- Joins the plus end of one battery cell to the minus end of its neighbour, and brings their joint to a circuit board for balancing.
- From the point midway between the two axes: axes 9.55 mm either side, cells 18.6 mm across. The plus cap is 8 mm across, with a 0.2 mm insulating ring of 10 mm bore round it.
- The board's top lies 11.8 mm above the axes; its edge is 0.5 mm behind the cell ends.
- A cover leaves 0.5 mm in front of the cell ends.
- The next live disc, 12.5 mm across, is centred 28.65 mm away on the same level.
- Carries 2 A steadily, and 70 A for 0.1 s until a fuse link of 0.16 mm² elsewhere melts. The board draws only 20 mA.
- Cells mustn't be heated with a soldering iron.
- Yearly need: 50.

Since the cells can't take an iron, the strip is spot-welded to them, and only its far end is soldered. Nickel silver suits both. At 0.2 mm it is thin enough to be pressed onto the cap inside its ring, and it leaves 0.3 mm to the cover.

Two discs of 12.5 mm give the welding electrodes room, and keep 6.6 mm from the next live disc. A waist 8.5 mm wide joins them: 1.7 mm² of metal, ten times the fuse link, so the link goes first.

The tab carries next to nothing, so 3 mm is wide enough. It rises midway between the cells and folds over the board's edge with an inner radius of 0.5 mm, which just fills the step between cell end and board. About 5 mm of it lies flat on the board to be soldered.

Laser cutting and one bend make it without a stamping tool.

The part in CadQuery (millimetres):

```python
"""Bridge strip. The origin is midway between the cells' axes, on the strip's outer face, 0.2 mm in front of the cell ends; y points up, and z towards the cells."""

import math

import cadquery as cq

END_H = 7
BOTTOM_Z = 6.5
FOOT_POST = 18
TRAY_T = 3
TRAY_1_Z = BOTTOM_Z + END_H + FOOT_POST
CELL_D = 18.6
CARD_T = 0.5  # insulating fibre card
CELL_PITCH = CELL_D + CARD_T
PAD_T = 2
PAD_GIVE = 0.5
CELL_Z = TRAY_1_Z + TRAY_T + PAD_T - PAD_GIVE + CELL_D / 2
STRIP_T, STRIP_R = 0.2, 0.5
STRIP_DISC = 12.5
STRIP_WAIST = 8.5
TAB_W = 3
TAB_L = 6
GUARD_T = 1
GUARD_Z = CELL_Z + CELL_D / 2 + PAD_T - PAD_GIVE
GUARD_TOP = GUARD_Z + GUARD_T
TAB_RISE = GUARD_TOP - CELL_Z  # the tabs lie on the board, and are soldered once the strips are welded


def bridge_outline(top):
    """Two discs and their waist, with the tab up to this height."""
    return (
        cq.Sketch()
        .push([(-CELL_PITCH / 2, 0), (CELL_PITCH / 2, 0)])
        .circle(STRIP_DISC / 2)
        .reset()
        .rect(CELL_PITCH, STRIP_WAIST)
        .push([(0, top / 2)])
        .rect(TAB_W, top)
        .reset()
        .clean()
    )


start = TAB_RISE - STRIP_R
bend_z = STRIP_T + STRIP_R
outer_mid = (STRIP_R + STRIP_T) * math.sqrt(0.5)
inner_mid = STRIP_R * math.sqrt(0.5)

tab = (
    cq.Workplane("YZ")
    .moveTo(start, 0)
    .threePointArc((start + outer_mid, bend_z - outer_mid), (TAB_RISE + STRIP_T, bend_z))
    .lineTo(TAB_RISE + STRIP_T, TAB_L)
    .lineTo(TAB_RISE, TAB_L)
    .lineTo(TAB_RISE, bend_z)
    .threePointArc((start + inner_mid, bend_z - inner_mid), (start, STRIP_T))
    .close()
    .extrude(TAB_W / 2, both=True)
)

strip = cq.Workplane("XY").placeSketch(bridge_outline(start)).extrude(STRIP_T).union(tab)

result = strip
```
